This is the fixed front panel that carries a machine's controls. Datum: the lower left corner of its opening, x to the right, z up; all in mm.

- The opening is 552 × 1680 between two posts. M6 nuts in the posts' sides sit 12 behind the face, at z 82, 582, 922 and 1602; their heads stand 1.5 proud.
- Touch computer, 4.3 kg: body 370 × 240 centred on (236, 1394), with M4 threads 390 × 260 apart
- 22 mm units: keyed selector (503, 1442), stop button (503, 1317), USB sockets (59, 798) and (59, 714). The stop button is pushed with 40 N.
- Keyboard pocket: 450 × 124, centred on (276, 1126)
- Its flap's hinge axis lies 84.5 below that centre and 5 before the face. Each hinge, 175 either side, has two M3 screws 38 apart, 13 above the axis.
- Two flap stays, 4 thick and 470 apart, pass through at radius 70 to 86. Their hooks reach radius 94 and must catch behind the panel.
- 100 a year

At 100 a year every opening can be laser-cut in one flat blank, with no tools to pay for. I use 1.5 mm DC01 steel, folded 20 mm back on all four edges. The folds stiffen a face 1675 mm high against a push on the stop button, and give the fixing screws somewhere to go: four 7 mm holes in each side fold, so no screw shows in front.

The panel is 548 mm wide. That leaves 2 mm a side, of which the nut heads fill 1.5 mm. A panel of 549 mm would be too tight: the heads are 549 mm apart, which leaves nothing for the paint or the welded frame's tolerance. With 1 mm of play it goes in, and the screws then draw its folds onto the heads, so it can't rattle sideways. Each long fold is split in the middle by a 0.5 mm slit, and so can be bent in two lengths of about 835 mm on a short press brake.

The computer's cutout is 2 mm larger than its body. The 22 mm units get 22.3 mm holes, and the selector a notch for its key. The stays pass through slots 6 × 32 mm that end at radius 87, so the hooks catch by 7 mm.

The model, in FreeCAD:

```python
"""Control panel. Its origin is the middle of the keyboard opening, on the face; x runs to the right, y up and z out of the front.

SCREEN, SELECTOR, STOP_BUTTON, USB_SOCKETS, FLAP and CONTROL_FIXINGS_Z count from the machine's left side and the floor;
there the lower left corner of the opening between the posts is (928, 218).
"""

import FreeCAD as App
import Part
from FreeCAD import Vector

WIDTH = 1540
HEIGHT = 2000
BENCH_W = 928
POST = 60
RAIL_H = 100
FRAME_Z = 118
ROOF_T = 2
FRAME_TOP = HEIGHT - ROOF_T
SILL_Z, LINTEL_Z = FRAME_Z + RAIL_H, FRAME_TOP - RAIL_H
RIGHT_BAY = WIDTH - POST - BENCH_W
SHEET, TRAY, GAP, FIXED_GAP, FIXING_DEPTH = 1.5, 20, 2, 2, 12  # the nut heads fill 1.5 of FIXED_GAP
SILL_GAP = 3
CONTROL_FIXINGS_Z = (300, 800, 1140, 1820)
SCREEN = (1164, 1612)
SCREEN_BODY = (370, 240)
SCREEN_SCREWS = (390, 260)
SELECTOR = (1431, 1660)
STOP_BUTTON = (1431, 1535)
USB_SOCKETS, BUTTON_HOLE = [(987, 1016), (987, 932)], 22.3
FLAP = (1204, 1344)
FLAP_OPENING = (450, 124)
FLAP_HINGES = 350
FLAP_AXIS = (-84.5, 5)
FLAP_LEAF = 13
FLAP_STAYS = 470
FLAP_STAY_T = 4
FLAP_STAY_R = (70, 86)
FLAP_SLOT = (FLAP_STAY_T + 2, 32)  # the hook passes it while the hinges are unscrewed
UP = Vector(0, 0, 1)
LEFT = Vector(-1, 0, 0)
RIGHT = Vector(1, 0, 0)


def span(length):
    return -length / 2, length / 2


def corners(w, h, centre=(0, 0)):
    return [(centre[0] + i * w / 2, centre[1] + j * h / 2) for i in (-1, 1) for j in (-1, 1)]


def about(centres, points):
    return [(cx + x, cy + y) for cx, cy in centres for x, y in points]


def level(points, z):
    """Places at one height."""
    return [Vector(x, y, z) for x, y in points]


def plate(w, h, r, z0, z1, centre=(0, 0)):
    box = Part.makeBox(w, h, z1 - z0, Vector(centre[0] - w / 2, centre[1] - h / 2, z0))
    return box.makeFillet(r, [e for e in box.Edges if e.BoundBox.ZLength > (z1 - z0) / 2])


def drill(places, d, depth, way=UP):
    """Holes that go in against way."""
    return [Part.makeCylinder(d / 2, depth, place, way * -1) for place in places]


def block(width, length, depth, r):
    """A block with its top on z = 0 and the top edges along y rounded."""
    box = Part.makeBox(width, length, depth, Vector(-width / 2, -length / 2, -depth))
    edges = [e for e in box.Edges if e.CenterOfMass.z > -depth / 4 and abs(e.CenterOfMass.x) > width / 4]
    return box.makeFillet(r, edges)


def channel(width, depth, t, length):
    """A folded U along y with its back on z = 0 and its legs toward -z; inside radius t."""
    inside = block(width - 2 * t, length, depth, t).translated(Vector(0, 0, -t))
    return block(width, length, depth, 2 * t).cut(inside)


def tray(xs, ys, depth=TRAY, t=SHEET):
    """A sheet with its face on z = 0 and four edges folded toward -z; the corners stay open."""
    middle, w, h = Vector(sum(xs) / 2, sum(ys) / 2, 0), xs[1] - xs[0], ys[1] - ys[0]
    along = channel(w, depth, t, h - 4 * t)
    across = channel(h, depth, t, w - 4 * t).rotated(Vector(0, 0, 0), UP, 90)
    return along.fuse(across).removeSplitter().translated(middle)


def flap_screws(apart):
    return [(hinge + x, FLAP_AXIS[0] + FLAP_LEAF) for hinge in span(FLAP_HINGES) for x in span(apart)]


shift = [(-FLAP[0], -FLAP[1])]
panel = tray(span(RIGHT_BAY - 2 * FIXED_GAP), (SILL_Z + SILL_GAP - FLAP[1], LINTEL_Z - GAP - FLAP[1]))

cuts = [
    plate(*FLAP_OPENING, 3, -SHEET, 0),
    plate(SCREEN_BODY[0] + 2, SCREEN_BODY[1] + 2, 3, -SHEET, 0, about(shift, [SCREEN])[0]),
]
cuts += drill(level(about(shift, corners(*SCREEN_SCREWS, SCREEN)), 0), 4.5, SHEET)
cuts += drill(level(about(shift, [SELECTOR, STOP_BUTTON, *USB_SOCKETS]), 0), BUTTON_HOLE, SHEET)
cuts.append(plate(3.2, 6, 0.5, -SHEET, 0, (SELECTOR[0] - FLAP[0], SELECTOR[1] - FLAP[1] + 10)))  # the selector's key
cuts += drill(level(flap_screws(38), 0), 3.4, SHEET)
for x in span(FLAP_STAYS):
    cuts.append(plate(*FLAP_SLOT, 0.5, -SHEET, 0, (x, FLAP_AXIS[0] + FLAP_STAY_R[1] + 1 - FLAP_SLOT[1] / 2)))
for side in (LEFT, RIGHT):
    x = side.x * (RIGHT_BAY / 2 - FIXED_GAP)
    cuts += drill([Vector(x, z - FLAP[1], -FIXING_DEPTH) for z in CONTROL_FIXINGS_Z], 7, SHEET, side)
    corner = Vector(x - 2 * SHEET, (SILL_Z + LINTEL_Z) / 2 - FLAP[1] - 0.25, -TRAY)
    cuts.append(Part.makeBox(4 * SHEET, 0.5, 2 * TRAY, corner))  # each long edge is folded in two lengths

result = panel.cut(cuts).removeSplitter()
Part.show(result)
```
